- Left side plate of a circuit breaker's spring mechanism, which is built aside and then pushed from the front onto the pole case, over the main shaft.
- Places are (back, up) in mm from the main shaft's axis. The shaft is 20 thick and turns in bearings elsewhere. The plate must catch it if a short circuit bends it forward by 0.4; that force is unknown and needs a test.
- Closing spring's trunnion, pin 11.94: (-19, 79.2), 550 N upward (half of 1.1 kN).
- M5 tie screws: (-66, 66), (-90, -122), (14, -99).
- Pole case: face 32 back, M6 threads 12.5 outward of the plate's inner face, 57 up and 121 down; a 5.94 spigot 45 up. The right frame sets the sideways place.
- M4 screws for guides: (-28, -113), (-28, 7), (-68, 31), (-84.5, 32.5). Spring post, 5 thick: (-16, -77).
- An interlock finger, 2 x 8, crosses at (-53, 40) and rises 5.5.
- 25,000 a year.

The way the mechanism is assembled shapes this plate. It arrives from the front when the main shaft is already in place, so the shaft's slot is open to the rear. At 20.8 wide it leaves 0.4 in front, above and below: the shaft runs free, and touches only when a short circuit bends it. That pushes it forward, against the slot's closed end.

Two feet, bent outward, stand on the pole case. The upper one also takes the case's spigot, in a slot 6.1 high and 0.8 longer than that. So the spigot sets the height, while the right frame sets the sideways place and the two don't fight.

The top rises in a hump round the trunnion. It leaves 8 mm of steel above the 12 mm hole, where the spring pushes: 550 N / (2 x 8 x 3) = 11 MPa. A window of 4.5 x 16.5 lets the interlock's finger through and up.

The plate is 3 mm S355. At 25,000 a year a blanking die pays. The feet are drilled, and the spigot's slot is milled, after bending, so that the bend's scatter doesn't shift their holes, and the trunnion's hole is reamed. Three tie screws come, and the plate has a hole for each. The right frame has a fourth, at (-90, 66); here it would stay empty, so it is left out.

CAD program (CadQuery, mm):

```python
"""Outer frame left.

x is 0 at the plate's inner face and negative outward, y runs back from the breaker's front, z up from its mounting plane.
The main shaft's axis, from which the brief counts, is at y 118, z 205.
"""

import cadquery as cq
from math import cos, radians, sin


def span(middle, size):
    return (middle - size / 2, middle + size / 2)


def polar(centre, radius, angle):
    return (centre[0] + radius * cos(radians(angle)), centre[1] + radius * sin(radians(angle)))


PLATE = 3
BEND = 3
CLEAR = {3: 3.4, 4: 4.5, 5: 5.5, 6: 6.6, 8: 9, 10: 11}
CLOSING_SPRING_L = 128
INTERLOCK_Y = 90
INTERLOCK_T = 2
INTERLOCK_LIFT = 5.5
INTERLOCK_GUIDES = [(INTERLOCK_Y, z) for z in (92, 212)]
INTERLOCK_POST = (102, 128)
INTERLOCK_NECK = 8
CASE_FRONT = 150
SPIGOT_Z = 250
SPIGOT_D = 6
FRAME_FRONT, FRAME_REAR, FRAME_TOP = 18, CASE_FRONT - 9, 277
FRAME_FEET, FRAME_FOOT_X = (84, 262), 12.5
MAIN_SHAFT_ROOM = 0.8
SPACER_BAR = 12
SPACERS = [(52, FRAME_TOP - SPACER_BAR / 2), (28, 83), (132, 106)]
MAIN_SHAFT = (118, 205)
MAIN_D = 20
CAM_SHAFT = (56, 132)
LATCH_TAIL = 55
LATCH_SHAFT = (74, 199)
TRIP_WAY = 110
TRIP_SHAFT = polar(LATCH_SHAFT, LATCH_TAIL + 3, TRIP_WAY)
SPRING_WAY = 75
CRANK_R = 18
SPRING_SEAT = 40
TRUNNION_T = 16
TRUNNION_D = 12
CRANK_WAY = SPRING_WAY + 187  # with the closing spring discharged
CRANK_PIN = polar(CAM_SHAFT, CRANK_R, CRANK_WAY)
TRUNNION = polar(CRANK_PIN, SPRING_SEAT + CLOSING_SPRING_L + TRUNNION_T / 2, SPRING_WAY)
PADDLE_DROP = 16
PADDLE_W = 7
STROKE = 7
INTERLOCK_FINGER = (TRIP_SHAFT[0] + 10, TRIP_SHAFT[1] - PADDLE_W / 2 - 0.6)  # its front upper edge, before it rises
PUSH_ROD_Z = TRIP_SHAFT[1] - PADDLE_DROP
ROD_GUIDES = [(y, PUSH_ROD_Z) for y in (33.5, 46)]
LOCK_OUT_GUIDE = (50, 236)
BUTTON_Z = 243
BUTTON_SLEEVE = 14


def frame_plate():
    rear, stop = FRAME_REAR, BUTTON_SLEEVE + 2 + STROKE
    low, high = span(BUTTON_Z, 30)
    slot_end = CASE_FRONT
    slot_width = MAIN_D + MAIN_SHAFT_ROOM
    plate = (
        cq.Workplane("YZ")
        .polyline([
            (FRAME_FRONT, 75), (70, 75), (73, 72), (rear, 72), (rear, FRAME_TOP - 3),
            (TRUNNION[0] + 16, TRUNNION[1] + 14), (TRUNNION[0] - 12, TRUNNION[1] + 14),
            (TRUNNION[0] - 12, FRAME_TOP), (FRAME_FRONT, FRAME_TOP),
            (FRAME_FRONT, high), (stop, high), (stop, low), (FRAME_FRONT, low),
        ])
        .close()
        .extrude(-PLATE)
    )
    plate = plate.edges("|X").edges(">Z").fillet(8)
    plate = plate.edges("|X").edges("<Y").edges("<Z or >Z").fillet(3)
    plate = plate.edges("|X").edges(
        cq.selectors.BoxSelector((-PLATE - 1, FRAME_FRONT - 1, low - 1), (1, stop + 1, high + 1))
    ).fillet(1.5)
    plate = plate.edges("|X").edges(
        cq.selectors.NearestToPointSelector((-PLATE / 2, TRUNNION[0] - 12, FRAME_TOP))
    ).fillet(1.5)

    # meets the shaft only when a short circuit bends it
    main_slot = (
        cq.Workplane("YZ")
        .center((MAIN_SHAFT[0] + slot_end) / 2, MAIN_SHAFT[1])
        .slot2D(slot_end - MAIN_SHAFT[0] + slot_width, slot_width)
        .extrude(-PLATE)
    )
    plate = plate.cut(main_slot)

    for places, d in (
        (SPACERS, CLEAR[5]),
        ([TRUNNION], TRUNNION_D),
        ([*INTERLOCK_GUIDES, LOCK_OUT_GUIDE], 4),
        ([INTERLOCK_POST], 5),
        (ROD_GUIDES[:1], CLEAR[4]),
    ):
        plate = plate.cut(cq.Workplane("YZ").pushPoints(places).circle(d / 2).extrude(-PLATE))
    return plate


def foot(z):
    """A folded foot with its screw hole."""
    bottom, top = min(z - 12, SPIGOT_Z - 8), z + 12
    inner, outer = BEND, BEND + PLATE
    end = -FRAME_FOOT_X - 9
    sheet = (
        cq.Workplane("XY", origin=(0, 0, bottom))
        .moveTo(0, FRAME_REAR)
        .lineTo(0, CASE_FRONT - outer)
        .tangentArcPoint((-outer, CASE_FRONT), relative=False)
        .lineTo(end, CASE_FRONT)
        .lineTo(end, CASE_FRONT - PLATE)
        .lineTo(-PLATE - inner, CASE_FRONT - PLATE)
        .tangentArcPoint((-PLATE, CASE_FRONT - PLATE - inner), relative=False)
        .lineTo(-PLATE, FRAME_REAR)
        .close()
        .extrude(top - bottom)
    )
    screw = (
        cq.Workplane("XZ", origin=(0, CASE_FRONT, 0))
        .center(-FRAME_FOOT_X, z)
        .circle(CLEAR[6] / 2)
        .extrude(PLATE)
    )
    return sheet.cut(screw)


def make_outer_frame_left():
    y, z = INTERLOCK_FINGER
    frame = frame_plate()
    for foot_z in FRAME_FEET:
        frame = frame.union(foot(foot_z))

    front, back = y - 1, y + INTERLOCK_T + 1.5
    low, high = z - INTERLOCK_NECK - 1.5, z + INTERLOCK_LIFT + 1.5
    window = (
        cq.Workplane("YZ")
        .center((front + back) / 2, (low + high) / 2)
        .rect(back - front, high - low)
        .extrude(-PLATE)
        .edges("|X")
        .fillet(1.5)
    )
    spigot_slot = (
        cq.Workplane("XZ", origin=(0, CASE_FRONT, 0))
        .center(-FRAME_FOOT_X, SPIGOT_Z)
        .slot2D(0.8 + SPIGOT_D + 0.1, SPIGOT_D + 0.1)
        .extrude(PLATE)
    )
    return frame.cut(window).cut(spigot_slot)


result = make_outer_frame_left()
```
